Behind one end of a dispensing machine's cabinet lies the bay with mains and control gear. This part closes it and comes off for service.

- Opening: 517 mm wide, 415 mm high, framed by flat 40 mm steel members. The free face around it is 600 × 495 mm.
- Six 4.2 mm tapping screws go into the uprights, 275 mm each side of the middle, at mid-height and 180 mm above and below it.
- A fan with an 88 mm opening moves air through the bay; that air must pass here too.
- Fingers must not reach live parts.
- An earth wire with an M4 ring terminal is fixed to the inside.
- It carries no load but handling.
- 200 a year, visible from outside.

Nothing pushes on this cover, so a flat sheet is enough: DC01, 1.2 mm thick, 570 × 465 mm. It laps the frame by about 25 mm all round and needs no folds, since three screws down each side hold it flat. The 5 mm holes leave each screw only 0.4 mm of play all round, which takes up 0.8 mm over the 550 mm between the two rows; a welded frame this wide can be 2 mm out. So the pilot holes in the uprights must be drilled after welding, through a template with the cover's six holes.

For air I cut 24 slots of 80 × 5 mm in the lower half. Together they open about 95 cm², against 61 cm² for the fan's hole, so the cover doesn't choke it. At 5 mm they keep fingers out. They stay clear of the screws and of a 4 mm hole near one upper corner, which takes a pressed-in earth stud. The laser cuts everything in one pass, corners rounded to 5 mm, and powder coating finishes it. The coat insulates, so the stud is pressed in before coating, and its thread and a 12 mm circle round it on the inside are masked: the earth wire's ring terminal must sit on bare metal.

The part in FreeCAD (millimetres):

```python
"""End cover."""

import FreeCAD as App
import Part
from FreeCAD import Vector

DOOR_T = 1.2
COVER_W = 570
COVER_H = 465
COVER_SCREWS = [(y, z) for y in (-275, 275) for z in (-180, 0, 180)]
VENT_ROWS, VENT_COLUMNS, VENT_SLOT, VENT_PITCH = 6, 4, (80, 5), (100, 14)
STUD_D = 4
COVER_EARTH = (-200, 150)


def slab(w, h, z0, z1, r):
    box = Part.makeBox(w, h, z1 - z0, Vector(-w / 2, -h / 2, z0))
    corners = [e for e in box.Edges if e.BoundBox.ZLength > (z1 - z0) / 2]
    return box.makeFillet(r, corners)


def pierce(d, points, z0, z1):
    return [Part.makeCylinder(d / 2, z1 - z0, Vector(x, y, z0)) for x, y in points]


def slot(length, width, height):
    r = width / 2
    x = length / 2 - r
    outline = Part.Wire([
        Part.LineSegment(Vector(-x, -r, 0), Vector(x, -r, 0)).toShape(),
        Part.Arc(Vector(x, -r, 0), Vector(x + r, 0, 0), Vector(x, r, 0)).toShape(),
        Part.LineSegment(Vector(x, r, 0), Vector(-x, r, 0)).toShape(),
        Part.Arc(Vector(-x, r, 0), Vector(-x - r, 0, 0), Vector(-x, -r, 0)).toShape(),
    ])
    return Part.Face(outline).extrude(Vector(0, 0, height))


def vents(cx, cy):
    vent = slot(*VENT_SLOT, DOOR_T)
    return [
        vent.translated(Vector(cx + (i - (VENT_COLUMNS - 1) / 2) * VENT_PITCH[0],
                               cy + (j - (VENT_ROWS - 1) / 2) * VENT_PITCH[1], 0))
        for i in range(VENT_COLUMNS)
        for j in range(VENT_ROWS)
    ]


cover = slab(COVER_W, COVER_H, 0, DOOR_T, r=5)
cuts = vents(0, -COVER_H / 4)
cuts += pierce(5, COVER_SCREWS, 0, DOOR_T)
cuts += pierce(STUD_D, [COVER_EARTH], 0, DOOR_T)

result = cover.cut(cuts)
Part.show(result)
```
